On the thumb side of a prosthetic palm, the index finger's gears lie open; fingers and sleeves must be kept out. Datum: x forward from the wrist joint, y to the little finger, z to the back of the hand; mm.
- The palm frame's side face is flat at y −36.5.
- Pinion: centre x 116.4, z 10.1, tip radius 8.5, outer end at y −30.2.
- Thumb, behind: swings up to x 103.
- Bearing cap, ahead: stands out to y −38.5 from x 126.7, above z 14.5.
- Supply plug, above: 8.8 dia at x 92, z 22.
- Back cover, above: its lower edge falls from x 99, z 32.5 through x 110, z 25.5 to x 120.5, z 19.5.
- Fixing: the servo's bed rises 32° forward through x 112.1, z −4.6. There a 2 mm screw comes up square to it at y −33 and stands 4.6 proud. The cap's leg begins 2.9 ahead of the screw. Behind the screw, a wall of the frame ends at x 107.3.
- No load but handling; 50 a year.

A plate on the frame's flat side covers the gears. It runs from x 103.6, clear of the thumb, to 129.5, and keeps clear of the bearing cap's head. Its upper rear corner reaches back to x 99.5 and still clears the plug. Its upper edge slopes with the back cover's and stays over 1 mm below it.

The only fixing comes from below and lies 3.5 mm inside the side face. So the plate has a foot on its back that stands on the sloping bed. The foot is 6.1 mm high, which gives the screw its 4.6 mm of thread and a little more. It stops 0.3 mm short of the cap's leg in front and of the frame's wall behind. One screw is enough, because the plate's flat back lies on the frame and can't turn about it.

The plate is 4 mm thick, with a straight rim of 1.2 mm and sloping sides above. A round scoop at the rear leaves 1 mm of floor. It carries no load, so it is filament-printed in ABS with the outside up. The foot then holds the plate's back 6 mm above the print bed, so the back is printed on supports and scraped flat afterwards, as it has to lie on the frame.

The model, in CadQuery:

```python
"""Side cover."""

import math
import cadquery as cq


def polar(radius, angle, centre=(0, 0)):
    return (centre[0] + radius * math.cos(math.radians(angle)), centre[1] + radius * math.sin(math.radians(angle)))


PLAY = 0.3  # between faces that pass each other
LEAD_IN = 0.3
PILOT = 0.8  # of a tapping screw's diameter
SIDE_Y = -36.5
SCOOP_AT, SCOOP_R = (101.5, -6.5), 9  # the round scoop in the side cover, ahead of the thumb
INDEX_KNUCKLE = (132, 21)
MODULE = 1
PINION_TEETH = 15
SECTOR_TEETH = 23
MESH = 215
PINION_AT = polar(MODULE * (PINION_TEETH + SECTOR_TEETH) / 2, MESH, INDEX_KNUCKLE)
SERVO_SLOPE = 32
INDEX_SERVO = cq.Plane(
    cq.Location((PINION_AT[0], -18.5, PINION_AT[1]))
    * cq.Location((0, 0, 0), (1, 0, 0), 90)
    * cq.Location((0, 0, 0), (0, 0, 1), SERVO_SLOPE)
)
CAP_LEG = (-8.6, -2.8)  # along the servo's bed
SIDE_SCREW = (-11.5, -13.5, 14.5)  # in the servo's frame, driven along its y
RECESS_FRONT = 103.3


def figure(points, radius):
    """A closed outline with all its corners rounded."""
    return cq.Sketch().polygon([*points, points[0]]).vertices().fillet(radius).reset()


base = [(103.6, 14), (99.5, 23), (107, 24.5), (119, 18.8), (124.5, 16.5), (129.5, -1), (103.6, -17.2)]
crown = [(108.5, 4), (110, 11), (113, 14.5), (117.5, 15), (124, 7.5), (127, -1.2), (107, -13.5)]
cover = (
    cq.Workplane("XZ", origin=(0, SIDE_Y, 0))
    .placeSketch(
        figure(base, 1),
        figure(base, 1).moved(cq.Location((0, 0, 1.2))),
        figure(crown, 2.5).moved(cq.Location((0, 0, 4))),
    )
    .loft(ruled=True)
)

scoop = (
    cq.Workplane("XY", origin=(SCOOP_AT[0], SIDE_Y, SCOOP_AT[1]))
    .moveTo(0, -1)
    .lineTo(SCOOP_R - 3.5, -1)
    .spline([(SCOOP_R - 1.3, -2.2), (SCOOP_R, -4.5)], includeCurrent=True)
    .lineTo(0, -4.5)
    .close()
    .revolve(360, (0, 0), (0, 1))
)

boss = (
    cq.Workplane(INDEX_SERVO)
    .transformed(offset=(-16, -10.15, 12))
    .box(CAP_LEG[0] - PLAY + 16, 10.15 - 4, 18.5 - 12, centered=False)
)

recess = cq.Workplane("XY", origin=(90, SIDE_Y, -30)).box(RECESS_FRONT + 4.3 - 90, -SIDE_Y, 60, centered=False)

# Pilot hole for a tapping screw that first passes through grip
grip, depth = 3.35, 8 + 0.8
r = round(PILOT * 2, 1) / 2
pilot = (
    cq.Workplane(INDEX_SERVO)
    .transformed(offset=SIDE_SCREW)
    .polyline([(0, grip), (r + LEAD_IN, grip), (r, grip + LEAD_IN), (r, depth), (0, depth)])
    .close()
    .revolve(360, (0, 0), (0, 1))
)

result = cover.cut(scoop).union(boss).cut(recess).cut(pilot)
```
